Design the cross tie between the two load-cell sockets of a truck's weighed hopper. Datum: the truck's middle, at the height of the frame rails' tops.

- It lies across two rails, 63.5 mm wide, centred 370 mm either side of the middle.
- At each end it meets a socket of 76.2 mm outside and 54.2 mm bore, whose inner face is 555 mm from the middle and whose axis is 33.3 mm up.
- The hopper's underside is 106 mm up.
- The hopper's weight tries to pull the sockets apart with up to 30 kN.
- A 6 mm lead comes from each socket and must leave forward, near the middle, through an M12 x 1.5 cable gland. The two glands need 17 mm across corners each.
- Hose water and condensation must not collect inside.
- 120 a year.

The tie also has to be a cable duct, so a round tube does both jobs. I saw it from S235 tube, 66.7 mm outside with a 6.35 mm wall, to 1110 mm, which just fills the space between the sockets. Lying on the rails, it has its axis at the sockets' height, and its 54 mm bore carries on from theirs.

The section is 1203 mm². A gland hole takes out 76, so 30 kN makes 27 MPa there. The wall also gives the glands four turns of thread without a welded boss.

The two gland holes are in the front, 20 mm either side of the middle, which leaves room for a spanner between them. Two 10 mm drains are drilled through the underside at 315 mm, just inside the rails, where water can drip free. The top stays whole, so nothing falls in.

The model, in CadQuery:

```python
"""Weigh tube. Shut on top. The weigh bars' leads leave forward through glands, and what sweats inside runs out below.

The origin is on the tube's axis in the truck's middle, 33.3 above the rails' tops; -x is forward and z is up.
"""

import cadquery as cq

SIDES = (-1, 1)
WEIGH_TUBE = (66.675, 6.35)
WEIGH_TUBE_Y = 680
WEIGH_SOCKET = (76.2, 125, 54.2)  # diameter, length, and the bore for a 2 1/8 inch weigh bar
GLAND_Y = 20
GLAND_D = 12
DRAIN_D = 10
WEIGH_DRAINS = (-315, 315)

d, wall = WEIGH_TUBE

tube = (
    cq.Workplane("XZ")
    .circle(d / 2)
    .circle(d / 2 - wall)
    .extrude(WEIGH_TUBE_Y - WEIGH_SOCKET[1], both=True)
)
glands = (
    cq.Workplane("YZ")
    .pushPoints([(s * GLAND_Y, 0) for s in SIDES])
    .circle(GLAND_D / 2)
    .extrude(-d)
)
drains = (
    cq.Workplane("XY")
    .pushPoints([(0, y) for y in WEIGH_DRAINS])
    .circle(DRAIN_D / 2)
    .extrude(-d)
)

result = tube.cut(glands).cut(drains)
```
